Between the coil and one flank of a motor's stator tooth goes a thin barrier, good for 200 V and class F temperature (155 °C). Taking the corner of flank and yoke as datum, the flank is 16.9 long, the yoke wall leaves it at a right angle and runs 8.7 to the middle of the slot, and at the far end the shoe turns off by 65° for 2.6; the corners have 0.6 radii. The iron is 60 long, and at each end a moulded insulator, flush with the flank, reaches 2.9 into the slot and must be lapped by about 2.8 as creepage path; the yearly need is 480,000.

Every tenth of a millimetre here is taken from the copper, so the barrier is 0.25 mm film. PPSU keeps its form to about 200 °C, above class F, and can be formed hot to a shape that stays in the slot before winding.

The liner is an open channel. Its web covers the 16.9 mm flank. The yoke leg is 8.35 mm long and stops 0.35 mm short of the slot's middle. The shoe leg is 3 mm long and turns by 65°, so it stands about 0.4 mm past the shoe and covers its edge.

The length is 59.8 mm, 0.1 mm short at each end of the iron. It therefore laps each end insulator by 2.8 mm. The bends follow the iron's 0.6 mm corners. The film is drawn over a leaning ridge, which gives both legs draft.

The part in CadQuery (millimetres):

```python
"""Slot liner."""

import math
import cadquery as cq

STACK_L = 60
TOOTH_W, YOKE_AT = 11, 53
SHOE_ROOT, SHOE_TIP, SHOE_W = 36.1, 35, 15.8
SLOT_R = 0.6
SKIRT_L = 2.9
LINER_T, LINER_LAP = 0.25, 2.8  # the lap is the creepage from wire to iron
LINER_L = STACK_L - 2 * (SKIRT_L - LINER_LAP)
LINER_YOKE_LEG, LINER_SHOE_LEG = 8.35, 3


def lean(depth, degrees):
    return depth * math.tan(math.radians(degrees))


def polar(radius, degrees):
    return radius * math.cos(math.radians(degrees)), radius * math.sin(math.radians(degrees))


LINER_SHOE_BEND = math.degrees(math.atan2((SHOE_W - TOOTH_W) / 2, SHOE_ROOT - SHOE_TIP))


def liner_side(inset):
    """One face of the liner, from the yoke leg's end at x = 0, along the tooth's flank at y = 0, to the shoe leg's end."""
    web, (u, v), leg = SHOE_ROOT - YOKE_AT, polar(1, 180 - LINER_SHOE_BEND), LINER_SHOE_LEG
    return [(-inset, LINER_YOKE_LEG), (-inset, inset, SLOT_R - inset), (web + lean(inset, LINER_SHOE_BEND / 2), inset, SLOT_R - inset),
            (web + leg * u + inset * v, leg * v - inset * u)]


points = liner_side(0)[::-1] + liner_side(LINER_T)

liner = cq.Workplane("XY").polyline([p[:2] for p in points]).close().extrude(LINER_L / 2, both=True)
for u, v, radius in (p for p in points if len(p) == 3):
    liner = liner.edges("|Z").edges(cq.selectors.NearestToPointSelector((u, v, 0))).fillet(radius)

result = liner
```
